Inside a robot's wrist, a short shaft passes the drive from a mitre gear to a toothed belt, at up to 3700 rpm; 80 are needed a year. Measured along the shaft from the gears' apex, the gear's hub (14 mm bore, 5 mm keyway) sits from 14 to 28 mm, two ball bearings of 15 mm bore from 28 to 37 and from 59 to 68, an oil seal's lip for a 15 mm shaft runs between them, and a pulley (14 mm bore, 5 mm keyway) sits from 68 to 103 with its belt centred at 88. It carries 10 Nm in work and 20 Nm when a brake falls in, while the belt pulls sideways with about 1.3 kN.

The belt pulls 20 mm beyond the outer bearing's end, which bends the shaft with 26 Nm just where it steps down to 14 mm. That is 26 000 / 269 = 97 MPa, easy for 42CrMo4, and the same steel can be hardened where the seal's lip runs.

The shaft is 89 mm long with three diameters, 14, 15 and 14 mm, so gear and pulley slide on from the ends and the bearings sit on the middle. All seats are ground 0.03 mm under size: the parts go on by hand, and gear and bearings are bonded.

Two keyways 3 mm deep carry the torque. The pulley has room for a key 20 mm long. The gear has room for only 12 mm, and at 20 Nm that key would bear about 200 MPa alone, so there the bond helps. It is turned from both ends, then keywayed, hardened and ground.

The model, in FreeCAD:

```python
"""Idler shaft."""

import FreeCAD as App
import Part
from FreeCAD import Vector

LEAD = 1  # lead-in chamfer of pilots and seats
BOND = 0.03  # play of a bearing or gear that is bonded with retaining compound
# DIN 6885 A: w, h, length, sunk; sunk: depth in the shaft
KEY_5 = (5, 5, 12, 3)
KEY_5_LONG = (5, 5, 20, 3)
MITRE_FRONT, MITRE_BACK, MITRE_BORE = 14, 28, 14  # front, back: from the apex
BELT_W, PULLEY_RIM = 25, 2.5
PULLEY_BORE, PULLEY_HUB_L = 14, 5
BEARING_BORE = 15
NOSE_Y = 62
CARTRIDGE_T = 6

CARTRIDGE_TOP = NOSE_Y + CARTRIDGE_T
HAND_BELT_Y = CARTRIDGE_TOP + PULLEY_HUB_L + PULLEY_RIM + BELT_W / 2
IDLER_END = HAND_BELT_Y + BELT_W / 2 + PULLEY_RIM


def turned(profile):
    """A solid of revolution about the z axis, from (radius, height) corners."""
    points = [Vector(r, 0, z) for r, z in profile]
    face = Part.Face(Part.makePolygon(points + points[:1]))
    return face.revolve(Vector(0, 0, 0), Vector(0, 0, 1), 360)


def keyway(d, key, z):
    """The cutter of a keyway on a shaft along z."""
    w, h, length, sunk = key
    x, r = d / 2 - sunk, w / 2
    low, high = z - length / 2 + r, z + length / 2 - r
    outline = Part.Wire([
        Part.makeLine(Vector(x, r, low), Vector(x, r, high)),
        Part.Arc(Vector(x, r, high), Vector(x, 0, high + r), Vector(x, -r, high)).toShape(),
        Part.makeLine(Vector(x, -r, high), Vector(x, -r, low)),
        Part.Arc(Vector(x, -r, low), Vector(x, 0, low - r), Vector(x, r, low)).toShape(),
    ])
    return Part.Face(outline).extrude(Vector(h, 0, 0))


# each end and each step up has a lead-in
c = LEAD / 2
mitre_r = (MITRE_BORE - BOND) / 2
bearing_r = (BEARING_BORE - BOND) / 2
pulley_r = (PULLEY_BORE - BOND) / 2
IDLER_PROFILE = [
    (0, MITRE_FRONT),
    (mitre_r - c, MITRE_FRONT),
    (mitre_r, MITRE_FRONT + c),
    (mitre_r, MITRE_BACK),
    (bearing_r, MITRE_BACK + c),
    (bearing_r, CARTRIDGE_TOP - c),
    (pulley_r, CARTRIDGE_TOP),
    (pulley_r, IDLER_END - c),
    (pulley_r - c, IDLER_END),
    (0, IDLER_END),
]
IDLER_CUTS = [
    keyway(MITRE_BORE, KEY_5, (MITRE_FRONT + MITRE_BACK) / 2),
    keyway(MITRE_BORE, KEY_5_LONG, HAND_BELT_Y),
]
blank = turned(IDLER_PROFILE)

result = blank.cut(IDLER_CUTS)
Part.show(result)
```
